We need 240 hubs a year to join a bought wheel to its driven shaft on a field vehicle that steers by skidding. The wheel has a 58 mm centre hole and four M12 bolts on a 100 mm circle, and its disc must seat 50 mm outward of the outer wheel bearing's face. From that same face the shaft projects 47 mm at 25.02 mm diameter, with an M10 thread in its end and two opposite 8 × 7 × 40 keys that stand 3 mm proud. An M10 screw with a 40 mm washer, 4 mm thick, has to press the hub on the bearing's inner ring. A 40 × 62 × 7 lip seal sits 3.5 to 10.5 mm from the face and needs a running surface; its housing ends at 11 mm. Peak torque is 380 N m, in mud and water.

Everything here is round about one axis, so the hub is turned from a C45 billet, its bore reamed H7 and two keyways broached. The 25 mm bore makes a tight fit on the 25.02 mm shaft, which keeps reversing torque from hammering the keys. Two keys carry 380 N m / 12.5 mm = 30 kN over 2 × 32 × 3 mm, about 160 MPa.

From the bearing outward, a 40 mm nose presses on the inner ring and serves as the seal's running surface. It then grows to 64 mm, just outside the housing, and to a 124 mm flange, 12 mm thick, tapped M12 through its full thickness. A 57.8 mm spigot centres the wheel, so the bolts only clamp. Inside the spigot a 44 mm recess takes the washer. The bore ends 2 mm beyond the shaft, so the screw clamps hub and bearing rather than bottoming on the shaft.

Turning alone doesn't make the nose fit for the seal: its spiral marks carry water under the lip, and in soft C45 the mud soon wears a groove there. So the nose is induction-hardened to at least 55 HRC, which a lip in mud needs and C45 reaches, about 1 mm deep, and then plunge-ground to Ra 0.2 to 0.8 µm. The grinding wheel stops 1 mm short of the 64 mm step, which is still 1 mm beyond the seal. The hardening comes before reaming and broaching, as the keyways leave only 3.7 mm of wall under the seal; the grinding comes after them, on a mandrel in the bore, so that the nose runs true with the shaft.

Four 20 mm holes between the bolts lighten the flange. Blackening leaves the bore's size as reamed.

The part in CadQuery (millimetres):

```python
"""Wheel hub. Z points outward from the vehicle's centre plane; the outer wheel bearing's face is at z = 391."""

import math
import cadquery as cq

WHEEL_PCD = 100
WHEEL_BORE = 58
TUBE_END = 402
WHEEL_BEARING = (30, 62, 16)  # 6206
OUTER_BEARING = 375
SEAL_D = 40  # the seal runs here: induction-hardened to at least 55 HRC, about 1 mm deep, then plunge-ground to Ra 0.2 to 0.8
SEAT_D = 25
HUB_D = 124
HUB_FACE = 441
HUB_T = 12
HUB_RECESS = 440
HUB_WINDOW, HUB_WINDOW_PCD = 20, 92  # they lighten the flange between the wheel's bolts
KEY = (8, 7, 40)
HUB_KEYWAY = 3.3

OUTER_END = OUTER_BEARING + WHEEL_BEARING[2]
EDGE_BREAK = 0.4


def stepped(*steps, start, end):
    """The (radius, z) line of a shaft from (diameter, where it ends) steps, with chamfered shoulders and tapers for the small steps.
    start is (z, chamfer) and end a chamfer; both chamfers are negative in a bore."""
    (z, first), (last, top) = start, steps[-1]
    line, edge = [(steps[0][0] / 2 - first, z), (steps[0][0] / 2, z + abs(first))], math.copysign(EDGE_BREAK, first)
    for (a, z), (b, _) in zip(steps, steps[1:]):
        if abs(a - b) < 2:
            line += [(a / 2, z), (b / 2, z + 1)]
        elif (b - a) * edge > 0:
            line += [(a / 2, z), (b / 2 - edge, z), (b / 2, z + EDGE_BREAK)]
        else:
            line += [(a / 2, z - EDGE_BREAK), (a / 2 - edge, z), (b / 2, z)]
    return [*line, (last / 2, top - abs(end)), (last / 2 - end, top)]


HUB_OUTSIDE = stepped((SEAL_D, TUBE_END + 1.5), (64, HUB_FACE - HUB_T), (HUB_D, HUB_FACE), (WHEEL_BORE - 0.2, HUB_FACE + 11), start=(OUTER_END, 1.5), end=1)
HUB_INSIDE = stepped((SEAT_D, HUB_RECESS), (44, HUB_FACE + 11), start=(OUTER_END, -0.5), end=-1)

hub = (
    cq.Workplane("XZ")
    .polyline([*HUB_OUTSIDE, *HUB_INSIDE[::-1]])
    .close()
    .revolve(360, (0, 0, 0), (0, 1, 0))
)

keyways = (
    cq.Workplane("XY", origin=(0, 0, OUTER_END))
    .rect(SEAT_D + 2 * HUB_KEYWAY, KEY[0])
    .extrude(HUB_RECESS - OUTER_END)
)

flange = cq.Workplane("XY", origin=(0, 0, HUB_FACE - HUB_T))
bolt_holes = flange.polarArray(WHEEL_PCD / 2, 0, 360, 4).circle(12 / 2).extrude(HUB_T)
windows = flange.polarArray(HUB_WINDOW_PCD / 2, 45, 360, 4).circle(HUB_WINDOW / 2).extrude(HUB_T)

result = hub.cut(keyways).cut(bolt_holes).cut(windows)
```
